Three of these pieces, set tangentially at 120°, guide a wafer platform up and down and stop it from sliding or turning. Each joins a fixed pad to a block on the platform; taking the block's centre as datum, the pad's centre is 45 mm away, and both clamped areas are 10 mm long and 18 mm wide, with two M3 screws 6 mm either side of the centre line. At rest the block's face, which looks down, is 0.5 mm above the pad's, which looks up; the platform works 0.14 mm upward, with stops at 0.25 mm up and 0.1 mm down. Side force reaches 31 N on one piece, and the shift should stay near 1 µm. Clean-room air, no grease; we use 300 a year.

Guiding without rubbing calls for something stiff along its length and soft across it, so this is a flat strip of 301 spring steel, 0.5 mm thick and 18 mm wide.

Between the clamps 35 mm is free. Along it the stiffness is 193,000 x 18 x 0.5 / 35 = 50 N/µm, so 31 N moves it 0.6 µm. Up and down it is only 10 N/mm; lifting the platform by 0.14 mm costs 1.4 N a strip, 4.3 N for all three. At the upper stop it bends to 3 x 193,000 x 0.5 x 0.25 / 35² = 59 MPa, far below what spring strip stands for endless cycles.

The strip is 55 mm long and covers both clamping faces. Holes of 3.4 mm leave the screws some play, since the clamps hold by friction. It is laser-cut from stock thickness, tumbled to take off burrs that could start cracks, and passivated.

The part in OpenSCAD (millimetres):

```openscad
// Guide leaf.

$fn = 96;

clear_m3 = 3.4;  // clearance hole
leaf_w = 18;
leaf_t = 0.5;
leaf_pitch = 45;
leaf_screw_x = 6;
leaf_r = 1;
clamp_w = 10;
clamp_holes = [[-leaf_screw_x, 0], [leaf_screw_x, 0]];
anchor_holes = [for (p = clamp_holes) [p[0], leaf_pitch]];

module rounded_rectangle(w, h, r) {
    offset(r = r)
        square([w - 2 * r, h - 2 * r], center = true);
}

module leaf() {
    linear_extrude(height = leaf_t)
        difference() {
            translate([0, leaf_pitch / 2])
                rounded_rectangle(leaf_w, leaf_pitch + clamp_w, leaf_r);
            for (p = concat(clamp_holes, anchor_holes))
                translate(p)
                    circle(d = clear_m3);
        }
}

leaf();
```
